We need the air piston for a robot tool changer, 1,000 a year. It moves a locking cam 23 mm forward and back. Distances run forward from the rear stop, the cover's flat face.

- **Cylinder:** 105 mm bore from 4.3 mm to a cross wall at 43 mm, the front stop.
- **Stem passage:** 30.5 mm bore, ending at 55 mm; 30 mm guide ring; 29.5 × 2.5 O-ring.
- **Cam:** seat at 56 mm when unlocked; socket 16 mm, 3 deep; M12 screw reaching 19 mm behind the seat.
- **Head rings:** O-ring 99 × 3.5, split guide 105 × 101.9 × 4.
- **Air ports:** 4 mm, at 1.2 and 41.8 mm.
- **Switches:** lock at 35.5 mm, covered from 16 to 22 mm of stroke; unlock at 1.2 mm, covered at the rear stop.

Air reaches 7 bar on either side, at 5 to 60 °C. Fitters hold it from behind while tightening the cam screw. Mass limit: 0.5 kg.

At 7 bar the head pushes with 0.7 × π × 52.5² = 6.1 kN. I turn the piston from 6061-T6 bar, because steel would weigh about 1 kg. Head, stem and spigot are cut in one chucking to share an axis. Hard anodising protects the sliding stem.

- **Head:** 20 mm over its stop pads, which is 43 less the stroke. The 44 mm pads stand 0.5 mm proud to let air across the faces.
- **Lands:** 104.5 mm, so 0.25 mm clear a side. The guide ring has only 0.05, so it touches first. The front land is 6 mm wide to match the lock switch's window. The 3.2 mm rear land keeps the O-ring groove 0.5 mm clear of the port.
- **Stem:** 36 mm long, for 12 of passage, 23 of stroke and 1 of clearance.
- **Thread:** the M12 engages 21.5 mm, since aluminium threads are weaker than the screw.
- **Back:** six 28 mm pockets take a peg spanner and leave a 6.5 mm web.

The part in CadQuery (millimetres):

```python
"""Piston, drawn unlocked: z runs forward, and the rear stop is at z = -64."""

import cadquery as cq

EDGE = 0.5
METRIC = {3: (0.5, 2.5), 4: (0.7, 3.3), 5: (0.8, 4.2), 6: (1, 5), 10: (1.5, 8.5), 12: (1.75, 10.2)}  # pitch, core
FLANGE_T = 15  # from z = 0 back to the cross wall, which is WALL_T thick
REGISTER_PLAY = 0.03  # a side
CAM_SEAT_Z = -8
BORE_R, STEM_R, STROKE, WALL_T, PISTON_T = 52.5, 15, 23, 6, 20
GUIDE_T = 1.55
GUIDE_W = 4
LAND_PLAY = 0.25
RUN_PLAY, PAD_R, PAD_H, SPIGOT_R, SPIGOT_H, STEM_THREAD = 0.05, 22, 0.5, 8, 2.5, 25
POCKET_R, POCKET_D, POCKET_DEPTH, POCKET_ANGLES = 31, 28, 13, range(0, 360, 60)  # a peg spanner holds the piston here against the cam screw
PISTON_GROOVE = (49.6, 4.5)
PISTON_GUIDE = (BORE_R - RUN_PLAY - GUIDE_T, GUIDE_W + 0.1)
FRONT_LAND = 6
REAR_LAND = 3.2
WALL_Z = -FLANGE_T - WALL_T
COVER_Z = WALL_Z - STROKE - PISTON_T
PISTON_FACE_Z = WALL_Z - STROKE - PAD_H
PISTON_GUIDE_Z, PISTON_RING_Z = PISTON_FACE_Z - FRONT_LAND - PISTON_GUIDE[1] / 2, COVER_Z + PAD_H + REAR_LAND + PISTON_GROOVE[1] / 2


def groove(land_r, size, z):
    """Corners of a ring's groove, from its upper side down."""
    root_r, width = size
    return [(land_r, z + width / 2), (root_r, z + width / 2), (root_r, z - width / 2), (land_r, z - width / 2)]


def tapped(z, size, depth):
    pitch, core = METRIC[size]
    top = cq.Workplane("XY", origin=(0, 0, z))
    thread = top.circle(size / 2).extrude(-depth)
    return thread.union(top.circle(core / 2).extrude(-(depth + 3 * pitch)))


def piston_section():
    r, stem, spigot = BORE_R - LAND_PLAY, STEM_R - RUN_PLAY, SPIGOT_R - REGISTER_PLAY
    top, face, rear = CAM_SEAT_Z + SPIGOT_H, PISTON_FACE_Z, COVER_Z + PAD_H
    return [(spigot - EDGE, top), (spigot, top - EDGE), (spigot, CAM_SEAT_Z), (stem - EDGE, CAM_SEAT_Z), (stem, CAM_SEAT_Z - 3 * EDGE),
            (stem, face + PAD_H), (PAD_R, face + PAD_H), (PAD_R + PAD_H, face), (r - EDGE, face), (r, face - EDGE),
            *groove(r, PISTON_GUIDE, PISTON_GUIDE_Z), *groove(r, PISTON_GROOVE, PISTON_RING_Z),
            (r, rear + EDGE), (r - EDGE, rear), (PAD_R + PAD_H, rear), (PAD_R, COVER_Z)]


pockets = (
    cq.Workplane("XY", origin=(0, 0, COVER_Z))
    .polarArray(POCKET_R, 0, 360, len(POCKET_ANGLES))
    .circle(POCKET_D / 2)
    .extrude(POCKET_DEPTH)
)

piston = (
    cq.Workplane("XZ")
    .polyline([(0, CAM_SEAT_Z + SPIGOT_H), *piston_section(), (0, COVER_Z)])
    .close()
    .revolve(360, (0, 0), (0, 1))
    .cut(tapped(CAM_SEAT_Z + SPIGOT_H, 12, STEM_THREAD))
    .cut(pockets)
)

result = piston
```
